An RJ45 coupler of 14.5 x 16 mm, screens included, needs a screen over its rear 17.7 mm, 500,000 a year, that touches both sides of an 11.68 mm wide plug's metal shell and joins the front screen both mechanically and electrically, under a cord pull of up to 50 N. All depths run from the rear face and heights from the underside. The plastic inside the screens is 14.0 mm wide, lies 0.2 to 15.75 mm up, and has openings from 17.5 mm deep: to 20.4 mm, 3.4 mm high, round each of the front screen's teeth, and to 20.9 mm in both lower corners, from 5.25 mm off the middle outward. The front screen, 0.2 mm thick, has four inward teeth, 0.9 mm wide, at 18.0 mm deep, 4.4 and 11.6 mm up; its floor begins at 18.7 mm and has a slot 8.3 mm wide that should be closed as far as a lug at 24.6 mm. A panel latch 10.5 mm wide rises through the roof from 13.5 mm forward, with nibs 11.3 mm wide overhanging the roof at 16.05 mm up.

The joint to the front screen shapes this piece. It is folded in a progressive die from 0.2 mm spring-temper brass, nickel plated, so that fingers and locks are cut from the same strip.

- **Tongues:** four, 3 mm wide and 2.5 mm long, lap inside the front screen. Their eyes, 0.6 x 1.2 mm, take the teeth, and their steep tips lead the teeth in.
- **Solder tabs:** two, 1.4 mm wide, step inward by one thickness and overlap the front floor by 2 mm. Alone they would carry the pull at 50 / (2 x 1.4 x 2) = 9 MPa in the solder.
- **Floor strip:** 8 mm wide, it fills the slot to within 0.15 mm of the lug.
- **Roof:** cut away round the latch, leaving a strip on each side that runs 0.25 mm under the nibs, which hold it down.
- **Fingers:** four, pushed aside about 0.24 mm each by the shell of a centred plug.

The model, in CadQuery:

```python
"""Rear shield.

y = 0 is the rear face and z = 0 the underside. HOLD, SEAM, LATCH_BACK and TOOTH_Y are depths from the coupler's front face.
"""

import cadquery as cq

WIDTH, LENGTH, HEIGHT = 14.5, 32.7, 16
MID = HEIGHT / 2
HOLD = 8.1
SEAM = 15  # where the shields meet
SHEET, BEND = 0.2, 0.2  # shield strip and its inside radius
GAP, PLAY = 0.1, 0.15  # clearances: free, and where two pieces' tolerances add up
WALL = 1
LATCH_W = 10.5
LATCH_BACK = 19.2
LUG_W = 8
REAR = LENGTH - SEAM
CORNER = SHEET + BEND  # where a bend ends
RELIEF = CORNER + SHEET / 2
WALL_X = WIDTH / 2 - SHEET / 2
WINDOW = [(13, 2.95, 10.9), (7.1, 1.3, 3.5), (5, -1, 2)]  # its three steps: width, low, high
WINDOW_R = 0.25
NOTCH = 0.9  # at the rear shield's lower corners
FINGER_W, FINGER_Z = 2.7, (5.25, 8.65)
FINGER = [(6.6, SHEET / 2), (6.15, SHEET / 2), (5.7, 4.5), (5.8, 5.1)]  # a plug of 11.68 presses the crest aside
LOCK_Z = (MID - 3.6, MID + 3.6)
SEAM_GAP = 0.6
EYE_W = 1.2
EYE_L = 0.6
TOOTH_Y = SEAM - SEAM_GAP + BEND + SHEET / 2
TONGUE_W, TONGUE_KNEE, TONGUE_L, KNEE_IN, TIP_IN = 3, 1.3, 2.5, 0.15, 0.85
TONGUE = [(WALL_X, REAR - WALL), (WALL_X, REAR + GAP), (WALL_X - KNEE_IN, REAR + TONGUE_KNEE), (WALL_X - TIP_IN, REAR + TONGUE_L)]
LAP_X, LAP_W, LAP_L, JOGGLE = 6.1, 1.4, 3, 1
LAP = [(REAR - WALL, SHEET / 2), (REAR + GAP, SHEET / 2), (REAR + JOGGLE - GAP, 1.5 * SHEET), (REAR + LAP_L, 1.5 * SHEET)]


def folded(workplane, corners, width, thickness=SHEET, radius=BEND):
    """A strip of sheet, bent along these corners of its middle."""
    outline = []  # single points, and bends as three points of an arc
    for side in (corners, corners[::-1]):  # along the left side, then back along the other
        points = [cq.Vector(*corner) for corner in side]
        ways = [(b - a).normalized() for a, b in zip(points, points[1:])]
        lefts = [cq.Vector(-way.y, way.x) for way in ways]
        outline.append((points[0] + lefts[0] * (thickness / 2),))
        for i in range(1, len(ways)):
            before, after = ways[i - 1], ways[i]
            turn = 1 if before.cross(after).z > 0 else -1
            inward = (after - before).normalized()
            half_cos = (before + after).Length / 2
            center = points[i] + inward * ((radius + thickness / 2) / half_cos)
            r = radius if turn > 0 else radius + thickness
            outline.append((center - lefts[i - 1] * (turn * r), center - inward * r, center - lefts[i] * (turn * r)))
        outline.append((points[-1] + lefts[-1] * (thickness / 2),))

    start = outline[0][0]
    strip = workplane.workplane(offset=-width / 2).moveTo(start.x, start.y)
    for point, *arc in outline[1:]:
        strip = strip.lineTo(point.x, point.y)
        if arc:
            strip = strip.threePointArc(*arc)
    return strip.close().extrude(width)


def flaps():
    """Outlines of the shield's floor and roof (x, y; the right half) and of its side (y, z)."""
    edge, low, high = WIDTH / 2, SHEET + GAP, HEIGHT - SHEET - GAP
    inset, slot, root, lug = edge - CORNER, LATCH_W / 2 + PLAY, LENGTH - LATCH_BACK - PLAY, LENGTH - HOLD - PLAY
    floor = [(0, RELIEF), (inset, RELIEF), (inset, NOTCH), (edge, NOTCH), (edge, REAR),
             (LUG_W / 2, REAR), (LUG_W / 2, lug), (0, lug)]  # shuts the slot behind the lug
    roof = [(0, RELIEF), (edge, RELIEF), (edge, REAR), (slot, REAR), (slot, root), (0, root)]
    side = [(RELIEF, CORNER), (NOTCH, CORNER), (NOTCH, low), (REAR, low), (REAR, high), (RELIEF, high)]
    return floor, roof, side


def half_shield():
    """The right half of a cross-shaped blank, folded to a box: face, window, flaps and earth fingers."""
    floor, roof, side = flaps()
    middle = SHEET / 2
    inset = WIDTH / 2 - CORNER
    half = folded(
        cq.Workplane("YZ", origin=(inset / 2, 0, 0)),
        [(RELIEF, middle), (middle, middle), (middle, HEIGHT - middle), (RELIEF, HEIGHT - middle)],
        inset,
    )
    half = half.union(
        folded(
            cq.Workplane("XY", origin=(0, 0, MID)),
            [(0, middle), (WALL_X, middle), (WALL_X, RELIEF)],
            HEIGHT - 2 * CORNER,
        )
    )

    window = cq.Sketch()
    for width, low, high in WINDOW:
        window = window.push([(0, (low + high) / 2)]).rect(width, high - low).reset()
    window = window.clean().vertices().fillet(WINDOW_R).reset()
    half = half.cut(cq.Workplane("XZ").placeSketch(window).extrude(-RELIEF))

    for plane, origin, outline in (
        ("XY", (0, 0, 0), floor),
        ("XY", (0, 0, HEIGHT - SHEET), roof),
        ("YZ", (WIDTH / 2 - SHEET, 0, 0), side),
    ):
        half = half.union(cq.Workplane(plane, origin=origin).polyline(outline).close().extrude(SHEET))
    for z in FINGER_Z:
        half = half.union(folded(cq.Workplane("XY", origin=(0, 0, z)), FINGER, FINGER_W))
    return half


shield = half_shield()
for z in LOCK_Z:
    shield = shield.union(folded(cq.Workplane("XY", origin=(0, 0, z)), TONGUE, TONGUE_W))
    shield = shield.cut(cq.Workplane("XY").box(WALL, EYE_L, EYE_W).translate((WALL_X, LENGTH - TOOTH_Y, z)))
shield = shield.union(folded(cq.Workplane("YZ", origin=(LAP_X, 0, 0)), LAP, LAP_W))

result = shield.union(shield.mirror("YZ"))
```
